- Closes the inner end of a drone's removable right wing and joins its tubes.
- Datum: the main tube's axis at the joint face.
- Wing section: NACA 3413, chord 304, nose 132 ahead and 9 low. The leading edge sweeps back 19.5°, the trailing edge 12.5°. Wing and spar rise 1° outboard; the other tubes, the plugs and the lock are level.
- Main tube, 24.9, slides into a bonded sleeve, 27 outside and 25 inside.
- Spar, 20: starts 38 aft, 4 low and 5 outboard, swept back 14°. It loads the rib with 480 N against the sleeve.
- Incidence tube, 10: 110 aft, 4 low, reaching 15 past the joint. Up to 450 N, vertical.
- Electrical plugs: 14 mm at 50 ahead, 5 high; 10 mm at 58 aft, 1 low. They mate blind.
- The fuselage side has a pocket 90 ahead, 22.8 wide, 17.4 deep and 12.4 high, its floor 7 low. An M4 lock screw rises into it 9 inboard of the joint.
- 20 a year, in mm throughout.

Three tubes, two plugs and the lock have to meet in one thin wing section, so the rib is sintered PA12. It is 16 mm wide, with a 3 mm web at the joint, a 2 mm rim to glue the skins to, and bosses round the tubes and plugs.

The spar's 480 N crosses to the sleeve through the web. At 3 x 34 mm that is about 5 MPa in shear. Spar and incidence tube also bend it, most beside the sleeve's boss, 16 mm aft of the sleeve's axis: with up to 480 N x 22 mm + 450 N x 94 mm = 53 N m. Web and rim together have a section modulus of about 1360 mm³, so that is 39 MPa, not far below the 45 MPa or so at which sintered PA12 breaks. This counts the skins for nothing; the wing's twist comes in through them, all round the rim, which relieves this spot.

Two tubes in round holes would bind if their spacing were slightly off. The incidence tube therefore gets a slot, 11.2 mm long and 10.2 mm high: free fore and aft, close in height. Both tubes enter through cones, since the fitter can't see them. The plugs' seats have a flat that keeps them from turning.

A tongue, 22 x 17 x 12 mm, enters the fuselage's pocket and holds an M4 insert for the lock screw. The screw only keeps the wing from sliding off; the tubes carry the lift.

CAD program (build123d, mm):

```python
"""Right root rib, in the wing's frame: x aft, y outboard, z up from the chord plane. The brief's datum is at (475, 160, 9.2).

Joiner tubes, sleeve, plugs and tongue are given in the aircraft's level frame; WING.inverse() brings them into the wing's, which is tilted by 1°.
"""

import math
from functools import cache
from build123d import *

X, Y, Z = Vector(1, 0, 0), Vector(0, 1, 0), Vector(0, 0, 1)
CUT = Mode.SUBTRACT


def sin(angle):
    return math.sin(math.radians(angle))


def cos(angle):
    return math.cos(math.radians(angle))


def tan(angle):
    return math.tan(math.radians(angle))


SKIN = 0.75
BOND = 0.2
THICK, CAMBER = 0.13, 0.03  # NACA 3413
WING = Pos(0, 0, 285) * Rot(1, 0, 0)
WING_LE, WING_TE, LE_SWEEP, TE_SWEEP = 286, 611, 19.5, 12.5
ROOT_Y = 160
JOINERS = {"main": (475, 297, 24.9, 21, 800), "rear": (585, 293, 10, 8, 350)}  # x, z, outside, bore, length; the rear one only sets the incidence
SLEEVE_Y, SLEEVE = 162, (27, 25, 240)  # leads the wing all the way onto the main joiner: outside, bore, length
TONGUE_X, TONGUE_Z, TONGUE_SIZE, LOCK_Y = 385, 290, (22, 17, 12), 151
SPAR_X, SPAR_Z, SPAR_SWEEP = 472, 5.2, 14
SPARS = {"inner": (165, 20, 16, 765), "outer": (780, 15.8, 13.8, 575)}  # y of the inner end, outside, bore, length
ROOT_RIB = 16
JOINER_FLOAT = 1
ROOT_POWER = (425, 302, 14)
ROOT_LEAD = (533, 296, 10)
ROOT_PLUG_Y = 159.5
PLUG_FLANGE = 1.5
PLUG_FLAT = 1


def box(x0, x1, y0, y1, z0, z1):
    return Solid.make_box(abs(x1 - x0), abs(y1 - y0), abs(z1 - z0), Plane((min(x0, x1), min(y0, y1), min(z0, z1))))


def rod(at, along, d, length):
    return Solid.make_cylinder(d / 2, length, Plane(at, z_dir=along))


def frame(at, z_dir=Z, x_dir=None):
    return Plane(at, x_dir=x_dir, z_dir=z_dir).location


def ordinates(u, thick=THICK, camber=CAMBER):
    """Camber line and half thickness of a NACA four-digit section at u of its chord."""
    half = 5 * thick * (0.2969 * math.sqrt(u) - 0.126 * u - 0.3516 * u**2 + 0.2843 * u**3 - 0.1036 * u**4)
    return camber * (1 - ((u - 0.4) / (0.4 if u < 0.4 else 0.6)) ** 2), half


def foil_curve(nose, chord, side, out, up=Z, thick=THICK, camber=CAMBER, upto=1.0, aft=X):
    """The upper (side 1) or lower (-1) curve of an aerofoil, offset outward."""

    def bare(t):
        line, half = ordinates(t * t, thick, camber)
        return Vector(t * t * chord, (line + side * math.copysign(1, t) * half) * chord)

    def spot(t):
        way = (bare(t + 1e-4) - bare(t - 1e-4)).normalized()
        p = bare(t) + Vector(-way.Y, way.X) * (side * out)
        return Vector(nose) + aft * p.X + up * p.Y

    steps = [math.sqrt(upto) * k / 12 for k in range(13)]
    ends = [(spot(t + 1e-3) - spot(t - 1e-3)) / 2e-3 for t in (steps[0], steps[-1])]
    return Edge.make_spline([spot(t) for t in steps], ends, parameters=steps, scale=False)


def foil(nose, chord, out=SKIN, **form):
    """A closed aerofoil. With out <= 0 it stops short of the trailing edge."""
    form.setdefault("upto", 1.0 if out > 0 else 0.9)
    upper, lower = (foil_curve(nose, chord, side, out, **form) for side in (1, -1))
    return Wire([upper, Edge.make_line(upper @ 1, lower @ 1), lower])


def front_wing(y):
    """Nose and chord of the front wing at y."""
    nose = WING_LE + y * tan(LE_SWEEP)
    return Vector(nose, y, 0), WING_TE + y * tan(TE_SWEEP) - nose


def panel(wing, y0, y1, out=-BOND, **form):
    """A length of wing: as given, the core that is glued between the skins."""
    return Solid.make_loft([foil(*wing(y), out, **form) for y in (y0, y1)], ruled=True)


SPAR_WAY = Vector(sin(SPAR_SWEEP), cos(SPAR_SWEEP), 0)


def on_spar(y):
    return Vector(SPAR_X + y * tan(SPAR_SWEEP), y, SPAR_Z)


def sleeve_bore(y0, y1, wall=0):
    return WING.inverse() * rod((JOINERS["main"][0], y0, JOINERS["main"][1]), Y, SLEEVE[0] + BOND + 2 * wall, y1 - y0)


def tongue(play=0.0):
    """The wing's lock: level with the joiner tubes."""
    width, length, height = TONGUE_SIZE
    block = box(TONGUE_X - width / 2 - play, TONGUE_X + width / 2 + play, ROOT_Y - length - play, ROOT_Y + 3, TONGUE_Z, TONGUE_Z + height + play)
    return WING.inverse() * (block if play else block.chamfer(1, None, block.edges().group_by(Axis.Y)[0]))


def plug_shell(hole, length, play=0.0):
    """The outside of either half of a root plug, along z from their meeting face: a flange for its depth, and a flat that clocks it."""
    r = (hole - BOND) / 2 + play
    with BuildPart() as part:
        with BuildSketch():
            Circle(r)
            with Locations((r - PLUG_FLAT, 0)):
                Rectangle(r, 2 * r, align=(Align.MIN, Align.CENTER), mode=CUT)
        extrude(amount=length)
        add(rod(Z * -3 * bool(play), Z, 2 * (r + PLUG_FLANGE), PLUG_FLANGE + 3 * bool(play)))
    return part.part


def root_plug_seats(way):
    return [WING.inverse() * frame((x, ROOT_PLUG_Y, z), way, X) * plug_shell(d, ROOT_RIB + 2, BOND / 2) for x, z, d in (ROOT_POWER, ROOT_LEAD)]


def root_plug_bosses(y0, y1):
    return [WING.inverse() * rod((x, y0, z), Y, d + 5, y1 - y0) for x, z, d in (ROOT_POWER, ROOT_LEAD)]


@cache
def make_root_rib():
    """A web and a rim, with bosses for sleeve, spar, plugs and incidence tube. Both tubes find a cone."""
    (x, z, d), y0, y1, level = JOINERS["rear"][:3], ROOT_Y, ROOT_Y + ROOT_RIB, WING.inverse()
    with BuildPart() as room:
        add(panel(front_wing, y0 + 3, y1 + 1, -BOND - 2, upto=0.84))
        add([sleeve_bore(y0, y1 + 2, 2.5), rod(on_spar(y0 - 4), SPAR_WAY, SPARS["inner"][1] + 5, 30), *root_plug_bosses(y0, y1 + 2),
             level * box(x - 8, x + 8, y0, y1 + 2, z - 30, z + 30)], mode=CUT)
    with BuildPart() as part:
        add(panel(front_wing, y0, y1))
        add(room.part, mode=CUT)
        add(tongue())
        mouth = level * Solid.make_cone(SLEEVE[1] / 2 + 2, SLEEVE[1] / 2, 3, Plane((JOINERS["main"][0], SLEEVE_Y - 3, JOINERS["main"][1]), z_dir=Y))
        add([sleeve_bore(SLEEVE_Y, y1 + 2), mouth, *root_plug_seats(Y), level * Solid.make_cone(d / 2 + 2, d / 2, 3, Plane((x, y0 - 1, z), z_dir=Y))], mode=CUT)
        with BuildSketch(Plane(level * frame((x, y0 - 1, z), Y, X))):
            SlotOverall(d + BOND + JOINER_FLOAT, d + BOND)
        extrude(amount=ROOT_RIB + 2, mode=CUT)
        add(rod(on_spar(SPARS["inner"][0]), SPAR_WAY, SPARS["inner"][1] + BOND, 20), mode=CUT)
        add(level * rod((TONGUE_X, LOCK_Y, TONGUE_Z), Z, 5, TONGUE_SIZE[2]), mode=CUT)
    return part.part


result = make_root_rib()
```
